An oil cooler with its own fan hangs under the sloping hood of a mower and breathes through a window there. Cover that window.

- The window is 224 x 196 mm, in 2 mm sheet.
- The cooler's four M6 threads lie on a rectangle of 246 x 212 mm round the same centre. Their screws come from outside, through the hood.
- The flat panel leaves 300 x 300 mm free.
- Stalks of 10 mm and more must stay out, and air must pass.
- It must come off with a hand tool to clean the cooler, and it stands in rain and flying chaff.
- Yearly need: 40.

A flat perforated plate is enough. The cooler's own screws can hold it, so grille, hood and cooler share four screws, through 6.6 mm holes in the hood and slots as wide in the grille. That sets the outline at 270 x 236 mm, with 12 mm from each screw's centre to the edge.

With round screw holes the grille couldn't come off alone: nothing else holds the cooler, so with the four screws out it would drop onto its hoses under the hood. So the 236 mm side runs up the slope, and at each upper screw there is a keyhole, a 6.6 mm slot down to a 15 mm hole centred 15 mm below the screw, which passes the screw's 14.2 mm flange. At each lower one there is a 6.6 mm slot open to the lower edge. The screws are only loosened by three turns, the grille is pushed up by 15 mm, its upper edge is lifted over the screw heads, and its lower edge, still 4 mm under the lower flanges, is drawn out upward. The cooler stays hung. The 15 mm holes lie 3.5 mm outside the window, on the hood's sheet, so they let no stalk in.

The air holes are 9 mm, just under the stalk to be stopped, on a 15 mm pitch. Fifteen by thirteen of them cover 219 x 189 mm, so every one falls inside the window. They open 28 percent of it, a modest share that relies on the cooler's fan. The 6 mm bars between them keep the 1.5 mm sheet stiff.

I laser-cut it from S235 and zinc-plate it, which protects the hole edges too without narrowing them as paint would.

The model, in CadQuery:

```python
"""Grille."""

import cadquery as cq

CLEAR = {3: 3.2, 5: 5.5, 6: 6.6, 8: 9, 10: 11, 12: 13.5}
GRILLE, GRILLE_SCREWS, GRILLE_T, GRILLE_HOLE, GRILLE_PITCH = (270, 236), (246, 212), 1.5, 9, 15
GRILLE_LIFT, KEYHOLE = 15, 15  # pushed up by this much, the grille passes the upper screws' 14.2 mm flanges


def make_grille():  # y runs up the slope; it comes off with the screws only loosened, so the cooler stays hung
    x, y = GRILLE_SCREWS[0] / 2, GRILLE_SCREWS[1] / 2 - GRILLE_LIFT
    return (
        cq.Workplane("XY")
        .box(*GRILLE, GRILLE_T, centered=(True, True, False))
        .edges("|Z")
        .fillet(8)
        .faces(">Z")
        .workplane(origin=(0, 0, 0))
        .rarray(GRILLE_PITCH, GRILLE_PITCH, 15, 13)
        .hole(GRILLE_HOLE)
        .faces(">Z")
        .workplane(origin=(0, -GRILLE_LIFT / 2, 0))
        .rarray(*GRILLE_SCREWS, 2, 2)
        .slot2D(GRILLE_LIFT + CLEAR[6], CLEAR[6], 90)  # the lower two run out through the edge
        .cutBlind(-GRILLE_T)
        .faces(">Z")
        .workplane(origin=(0, 0, 0))
        .pushPoints([(-x, y), (x, y)])
        .hole(KEYHOLE)
    )


result = make_grille()
```
